A steel lead screw, about 1.3 m long, raises and lowers the rover's drill along an aluminium column. Its lower end is clamped in the motor, which takes all the thrust. The upper end needs steadying, without being held lengthwise, between −20 and 40 °C.

From the column's top face and the middle of its front edge: the column is 80 mm wide and 50 deep. Two M8 threads in its end lie 20 mm either side, 21 mm back. The screw's axis is 68 mm to one side and 66 mm back. It ends in a 10 mm journal whose shoulder is 3 mm below the column's top.

Under the cap, the drill's carriage and its nut rise to 6 mm below that top. Behind it the carriage's back plate, whose face is 80 mm back from the front edge, rises up to 43 mm above the top; at the top's height it reaches 25 mm from the middle toward the screw. The drill's motor passes 98 mm back. The screw turns at up to 90 rpm with little side load. One is needed a year, and it should come off easily, since the screw is drawn out upward.

The screw stands beside and behind the column, so the bracket is a flat cap with one corner drawn out to it. Laser-cut 8 mm plate is enough, as it only steadies the screw. The outline follows the column's edges and ends in a round eye of 13 mm radius, which reaches 79 mm back and so stays clear of the passing motor. From the eye the rear edge slopes forward, and clears the carriage's back plate by 12 mm.

Two 9 mm holes take the screws into the column's end. With those out, the cap lifts off and the way is free for the lead screw.

The eye is reamed to 12 mm for a lined bush with a 10 mm bore, which runs dry in dust. That leaves 7 mm of metal round it. The plate is thicker than the bush is long, so the bush is backed over its whole length.

Column and screw grow by different amounts: over 60 K and 1.3 m the difference is about 0.9 mm. The journal slides in the bush, and below its 1 mm flange 2 mm remain to the screw's shoulder.

The model, in CadQuery:

```python
"""Feed bracket. Caps the column. The screw's upper journal floats in it, so that the aluminium may grow against the steel.

The origin lies on the drill's axis, 138 mm behind the middle of the column's front edge; y runs to the back, and z = 0 is the column's top face."""

import math
import cadquery as cq

CLEAR = {3: 3.4, 4: 4.5, 5: 5.5, 6: 6.6, 8: 9, 10: 11, 12: 13}
COLUMN = (80, 50)
COLUMN_Y = -138
T_SLOT = (20, 8.4, 4, 20, 12)  # off the middle, mouth, lip, width, depth
SCREW_AT = (68, -72)
JOURNAL = 10
FEED_BRACKET_T = 8
RAIL_Y = COLUMN_Y + COLUMN[1]


def band(*circles):
    """A taut band round circles (x, y, radius), given counter-clockwise."""
    turns = [
        math.atan2(y1 - y0, x1 - x0) - math.acos((r0 - r1) / math.hypot(x1 - x0, y1 - y0))
        for (x0, y0, r0), (x1, y1, r1) in zip(circles, circles[1:] + circles[:1])
    ]
    sketch = cq.Workplane("XY")
    for i, (x, y, r) in enumerate(circles):
        start = turns[i - 1]
        sweep = (turns[i] - start) % (2 * math.pi)
        touch, middle, leave = [
            (x + r * math.cos(turn), y + r * math.sin(turn))
            for turn in (start, start + sweep / 2, start + sweep)
        ]
        sketch = sketch.lineTo(*touch) if i else sketch.moveTo(*touch)
        sketch = sketch.threePointArc(middle, leave)
    return sketch.close()


COLUMN_FEET = [(side * T_SLOT[0], COLUMN_Y + 21) for side in (-1, 1)]

x, front, rear = COLUMN[0] / 2 - 4, COLUMN_Y + 4, RAIL_Y - 4
bracket = (
    band((-x, front, 4), (x, front, 4), (*SCREW_AT, 13), (-x, rear, 4))
    .extrude(FEED_BRACKET_T)
    .faces(">Z")
    .workplane(origin=(0, 0, FEED_BRACKET_T))
    .pushPoints(COLUMN_FEET)
    .hole(CLEAR[8])
    .pushPoints([SCREW_AT])
    .hole(JOURNAL + 2)
)

result = bracket
```
